A drone's lower motor hangs under a pod with a printed plastic floor. Design the piece that the motor is screwed to.

- Floor: 4 mm thick; its opening can be cut to suit. The pod is 49 mm wide inside.
- Motor: 52 mm base with four M4 threads, 5 mm deep, on a 30 mm circle. Its axis needs a clear way at least 10 mm in diameter.
- Screws go in from inside the pod.
- The motor runs warm, and its screws must stay tight. Its base must not touch the plastic in normal use.
- Thrust: 49 N upwards, into the pod. Torque: 1.1 N m at peak.
- If the joint to the plastic fails, the motor must not push through the floor.
- 80 a year.

Warm plastic creeps under a screw, so the screws must clamp metal only. I mill a 6061 block that passes through the floor and is bonded there.

The boss is 36 mm square with 6 mm corners; being square, it also takes the torque by its shape. It is 6 mm thick in all: 4 mm for the floor, 1.5 mm for a flange inside, and 0.5 mm standing proud below. That last half millimetre keeps the motor's base off the plastic.

The floor's opening is cut 36.6 mm square with 6.3 mm corners, which leaves 0.3 mm all round the boss. The 46 mm flange fits the pod's width and gives the bond about 780 mm² round that opening. Thrust pulls it off the floor with only 49 / 780 = 0.06 MPa. If the bond lets go, the 52 mm motor base, wider than the opening, comes up against the floor after 0.5 mm and can't go through.

Four 4.5 mm holes match the motor, and a 16 mm hole clears its axis.

The part in FreeCAD (millimetres):

```python
"""Motor seat. Bonded through the lower pod's floor. The motor's screws clamp only metal, and its base stands clear of the plastic; origin on the motor's face"""

import math
import FreeCAD as App
import Part
from FreeCAD import Vector

CLEAR4 = 4.5
ARM_ANGLES = [45, 135, 225, 315]
LOWER_FLOOR = 4
SEAT_BOSS = 36
SEAT_FLANGE = 46
SEAT_FLANGE_T = 1.5
SEAT_CORNER = 6
SEAT_PROUD = 0.5
SEAT_WAY = 16
SEAT_T = SEAT_PROUD + LOWER_FLOOR + SEAT_FLANGE_T
MOTOR_CIRCLE = 30
MOTOR_HOLES = [(MOTOR_CIRCLE / 2 * math.cos(math.radians(a)), MOTOR_CIRCLE / 2 * math.sin(math.radians(a))) for a in ARM_ANGLES]


def seat_plate(width, thickness, z=0):
    plate = Part.makeBox(width, width, thickness, Vector(-width / 2, -width / 2, z))
    uprights = [e for e in plate.Edges if e.BoundBox.ZLength > thickness / 2]
    return plate.makeFillet(SEAT_CORNER, uprights)


boss = seat_plate(SEAT_BOSS, SEAT_T)
flange = seat_plate(SEAT_FLANGE, SEAT_FLANGE_T, SEAT_T - SEAT_FLANGE_T)
part = boss.fuse(flange).removeSplitter()

holes = [Part.makeCylinder(SEAT_WAY / 2, SEAT_T + 2, Vector(0, 0, -1))]
for x, y in MOTOR_HOLES:
    holes.append(Part.makeCylinder(CLEAR4 / 2, SEAT_T + 2, Vector(x, y, -1)))

result = part.cut(holes)
Part.show(result)
```
